This body is the moving cylinder of an air-driven lift and carries a gripper on its back. Heights count from its lower end, sideways and depth from the axis of a fixed 16 mm piston, whose top is at 74 mm when the body is down; the body rises 50 mm. Fixed 8 mm guide rods at 19 mm to each side reach up to 79 mm and run in bushes 10 mm across and 8 mm long, two a rod, spanning 28 mm. A gland 6 mm long with an 18.4 mm flange closes the lower end, held in by a cover, and a second cover closes the upper; each cover has four M3 screws. The gripper seats 12 mm behind the axis, on 3 mm dowels (12.2 mm to each side, height 19) and M3 screws (same sides, heights 13.5 and 43). Air at 6 bar, proof 9, comes through M5 fittings from the left front. It should be light; 1,500 a year are needed.

An 80 mm length at this volume makes 120 m of section a year, enough for an extrusion die. The 6061-T6 section has no closed voids. Its back is two lands for the gripper with open channels beside and between them, which saves weight, and the lands are cut back between the screws to leave pads.

Bore and bush seats are finished in one set-up so that they stay parallel, then the bore is honed and hard anodised. Above the bushes, rooms of 12.5 mm clear the guide rods.

The piston's ring goes in from below, past the lower port. So the bore is opened to 16.8 mm for the first 12.5 mm, and a 20 degree cone with rounded edges leads the ring into the running length. The top has the same lead-in.

The thinnest wall round the bore is 1.2 mm, at the top seal's 18.6 mm seat: 0.9 x 9.3 / 1.2 = 7 MPa at proof.

The part in build123d (millimetres):

```python
"""Lift body."""

from math import atan2, cos, radians, sin, tan
from build123d import *

PITCH = {3: 0.5, 4: 0.7, 5: 0.8}  # ISO metric coarse
SCREW = 3  # of covers and gripper
EDGE = 0.3
MOUTH = 0.2  # countersink of tapped and reamed holes
SEAM = 0.2  # chamfer round the body's ends
CORNER_R, CHANNEL_R = 0.4, 0.8  # inside corners of the extruded slots and channels
DRILL_POINT = 118
TIGHT = 0.02  # a dowel's hole is this much under its size where it is pressed in, and over where it slips
REAM_RUN_OUT = 1  # drilled beyond the reamer
TAP_LEAD = 1.5  # pitches of unfinished thread at a tap's tip
SEAT_PLAY = 0.1  # a gland's seat is this much deeper than what it holds, so that the cover always seats
PORT, PORT_DEPTH, PORT_DRILLING = 5, 4.5, 2  # M5 x 0.8 air port and its length of full thread, ISO 16030
PORT_RELIEF, RELIEF_LEAD = 0.4, 30  # a side, and its lead-in's angle where no other is given, as LIFT_LEAD is here: a bore is opened up so that the piston's ring passes a port untouched
GUIDE_PITCH = 38
BUSH_D = 10
BUSH_SEAT = 28
BUSH_SHOULDER_D, GUIDE_ROOM_D, GUIDE_ROOM_DEPTH = 9, 12.5, 49
BODY_W, BODY_L, FRONT, BACK, FRONT_W, SIDE_START = 54, 80, -14, 12, 25, -4.5
SLOT_W, SLOT_DEPTH = 10.5, 3.5
WALL, SHOULDER_R = 1.5, 6  # least wall of the extruded section, and its rounding over the bores
LAND_X, LAND_W, LIP_X, CREST_R = 12.2, 6, 20, 10.5  # the back is two lands between open channels, which the gripper covers
LAND_GAPS, LAND_GAP_W, LAND_GAP_DEPTH = [(22, 40), (46, 70)], 8, 4  # between the screws the lands are cut back, which leaves pads
TOP_SCREWS = [(s * x, y) for x, y in ((10, -11.5), (12.5, 9)) for s in (-1, 1)]
BOTTOM_SCREWS = [(s * x, y) for x, y in ((9, -9.5), (LAND_X, 7.8)) for s in (-1, 1)]
COVER_TAP = 7
LIFT_PORTS, LIFT_PORT_INSET = (10.5, 75.8), 4  # above the body's lower end; from the chamfer's front edge
LIFT_PORT_REACH, LIFT_RELIEF_DEPTH = 17, 12.5
LIFT_LEAD, LIFT_LEAD_R = 20, 1  # angle and edge radius of the piston ring's lead-in at each end of the bore, ISO 3601-2
TOP_RING_SEAT_D = 18.6
TOP_RING_SEAT_DEPTH = 0.8
LIFT_BORE = 16
GLAND_FLANGE_D = 18.4
GLAND_FLANGE_T = 1.5
PISTON_PLAY = 0.2
BLOCK_SCREWS = [(s * LAND_X, z) for z in (13.5, 43) for s in (-1, 1)]  # the gripper's: x and height
BLOCK_TAP = 6.5
BLOCK_DOWELS, BLOCK_DOWEL_D, BLOCK_DOWEL_L = [(x, 19) for x, _ in BLOCK_SCREWS[:2]], 3, 10
GUIDES = [(s * GUIDE_PITCH / 2, 0) for s in (-1, 1)]
LIFT_RELIEF_D = LIFT_BORE + 2 * PORT_RELIEF
LIFT_LEAD_L = PORT_RELIEF / tan(radians(LIFT_LEAD))
LIFT_PORT_TAP = PORT_DEPTH + TAP_LEAD * PITCH[PORT]
GLAND_SEAT_DEPTH = GLAND_FLANGE_T + SEAT_PLAY
CHAMFER_ANGLE = atan2(SIDE_START - FRONT, (BODY_W - FRONT_W) / 2)
PORT_WAY = Vector(sin(CHAMFER_ANGLE), cos(CHAMFER_ANGLE), 0)  # into the body
PORT_MOUTHS = [Vector(-FRONT_W / 2 - LIFT_PORT_INSET * cos(CHAMFER_ANGLE), FRONT + LIFT_PORT_INSET * sin(CHAMFER_ANGLE), z) for z in LIFT_PORTS]
HANGING = (Align.CENTER, Align.CENTER, Align.MAX)


def both_sides(right):
    """One outline from its right half."""
    return right + [(-x, y, r) for x, y, r in reversed(right)]


COVER_OUTLINE = both_sides([(FRONT_W / 2, FRONT, 0), (BODY_W / 2, SIDE_START, 0), (BODY_W / 2, BACK, 0)])
LAND_IN, LAND_OUT, CHANNEL_OUT, SLEEVE_R = LAND_X - LAND_W / 2, LAND_X + LAND_W / 2, BODY_W / 2 - WALL, GUIDE_ROOM_D / 2 + WALL
SHOULDER = tan(radians(22.5))  # a channel's floor runs level over a bore, then down at 45 degrees
BODY_OUTLINE = both_sides([
    (SLOT_W / 2, FRONT + SLOT_DEPTH, CORNER_R), (SLOT_W / 2, FRONT, 0), *COVER_OUTLINE[:3],
    (LIP_X, BACK, 0), (LIP_X, BACK - WALL, 0), (CHANNEL_OUT, BACK - WALL, CHANNEL_R),
    (CHANNEL_OUT, GUIDE_PITCH / 2 + SLEEVE_R * (1 + SHOULDER) - CHANNEL_OUT, CHANNEL_R), (GUIDE_PITCH / 2 + SLEEVE_R * SHOULDER, SLEEVE_R, SHOULDER_R),
    (LAND_OUT, SLEEVE_R, CHANNEL_R), (LAND_OUT, BACK, 0), (LAND_IN, BACK, 0),
    (LAND_IN, CREST_R * (1 + SHOULDER) - LAND_IN, CHANNEL_R), (CREST_R * SHOULDER, CREST_R, SHOULDER_R)])


def rounded(corners):
    """A sketch of an outline with its corner radii."""
    with BuildSketch() as shape:
        Polygon(*[(x, y) for x, y, _ in corners], align=None)
        for x, y, r in corners:
            if r:
                fillet(shape.vertices().sort_by_distance((x, y, 0))[0], r)
    return shape.sketch


def drilled(d, depth):
    """A blind hole with the drill's point."""
    Hole(d / 2, depth)
    with Locations((0, 0, -depth)):
        Cone(0, d / 2, d / 2 / tan(radians(DRILL_POINT / 2)), align=HANGING, mode=Mode.SUBTRACT)


def lead_in(d, size=EDGE):
    Cone(d / 2, d / 2 + size, size, align=HANGING, mode=Mode.SUBTRACT)


def port_relief(bore, depth, lead=RELIEF_LEAD):
    """Opens a cylinder's mouth to beyond its port or seat; a cone leads the piston's ring on into the bore."""
    Hole(bore / 2 + PORT_RELIEF, depth)
    with Locations((0, 0, -depth)):
        Cone(bore / 2, bore / 2 + PORT_RELIEF, PORT_RELIEF / tan(radians(lead)), align=HANGING, mode=Mode.SUBTRACT)


def tap_drill(d):
    return round(d - PITCH[d], 2)


def tap_drill_depth(d, depth):
    return depth + 2 * PITCH[d]


def tapped(d, depth):
    Hole(d / 2, depth)
    drilled(tap_drill(d), tap_drill_depth(d, depth))
    lead_in(d, MOUTH)


def ream_drill(d):
    return round(d) - 0.2


def reamed(d, depth):
    Hole(d / 2, depth)
    drilled(ream_drill(d), depth + REAM_RUN_OUT)
    lead_in(d, MOUTH)


def above(z):
    return Plane.XY.offset(z)


def below(z, points):
    """Places on a face that looks down."""
    return [Pos(x, y, z) * Rot(180, 0, 0) for x, y in points]


def behind(y, points):
    """Places (x, z) on a face that looks to the back."""
    return [Pos(x, y, z) * Rot(-90, 0, 0) for x, z in points]


def in_pairs(points):
    """Places (x, z) on the right, then on the left."""
    return [(s * x, z) for s in (1, -1) for x, z in points]


def land_gaps(y, width, z0, z1):
    """Cuts the face on which the gripper seats back, on both sides."""
    with BuildSketch(Plane.XZ.offset(-y)) as gaps:
        with Locations(*in_pairs([(LAND_X, (z0 + z1) / 2)])):
            SlotOverall(z1 - z0, width, rotation=90)
    extrude(gaps.sketch, LAND_GAP_DEPTH, both=True, mode=Mode.SUBTRACT)


def extruded(section, envelope, length):
    """A length of section, with the seams' chamfers round its envelope at both ends."""
    bar = extrude(rounded(envelope), length)
    chamfer(bar.edges().filter_by(Plane.XY), SEAM)
    extrude(rounded(section), length, mode=Mode.INTERSECT)


with BuildPart() as body:
    extruded(BODY_OUTLINE, COVER_OUTLINE, BODY_L)
    for z0, z1 in LAND_GAPS:
        land_gaps(BACK, LAND_GAP_W, z0, z1)
    with Locations(*below(0, [(0, 0)])):
        CounterBoreHole(LIFT_BORE / 2, (GLAND_FLANGE_D + PISTON_PLAY) / 2, GLAND_SEAT_DEPTH)
        port_relief(LIFT_BORE, LIFT_RELIEF_DEPTH, LIFT_LEAD)
    with Locations(*below(GLAND_SEAT_DEPTH, [(0, 0)])):
        lead_in(LIFT_RELIEF_D)
    with Locations(*below(0, GUIDES)):
        CounterBoreHole(BUSH_SHOULDER_D / 2, BUSH_D / 2, BUSH_SEAT)
        lead_in(BUSH_D)
    with Locations(*below(0, BOTTOM_SCREWS)):
        tapped(SCREW, COVER_TAP)
    with Locations(above(BODY_L)):
        Hole(TOP_RING_SEAT_D / 2, TOP_RING_SEAT_DEPTH)
        port_relief(LIFT_BORE, TOP_RING_SEAT_DEPTH, LIFT_LEAD)
        with Locations(*GUIDES):
            drilled(GUIDE_ROOM_D, GUIDE_ROOM_DEPTH)
        with Locations(*TOP_SCREWS):
            tapped(SCREW, COVER_TAP)
    for z in (LIFT_RELIEF_DEPTH, LIFT_RELIEF_DEPTH + LIFT_LEAD_L, BODY_L - TOP_RING_SEAT_DEPTH - LIFT_LEAD_L):
        fillet(body.edges().filter_by(GeomType.CIRCLE).sort_by(lambda edge: (edge.arc_center - Vector(0, 0, z)).length)[0], LIFT_LEAD_R)
    with Locations(*behind(BACK, BLOCK_SCREWS)):
        tapped(SCREW, BLOCK_TAP)
    with Locations(*behind(BACK, BLOCK_DOWELS)):
        reamed(BLOCK_DOWEL_D - TIGHT, BLOCK_DOWEL_L / 2)
    with Locations(*[Plane(mouth, z_dir=-PORT_WAY) for mouth in PORT_MOUTHS]):
        tapped(PORT, LIFT_PORT_TAP)
        drilled(PORT_DRILLING, LIFT_PORT_REACH)

result = body.part
```
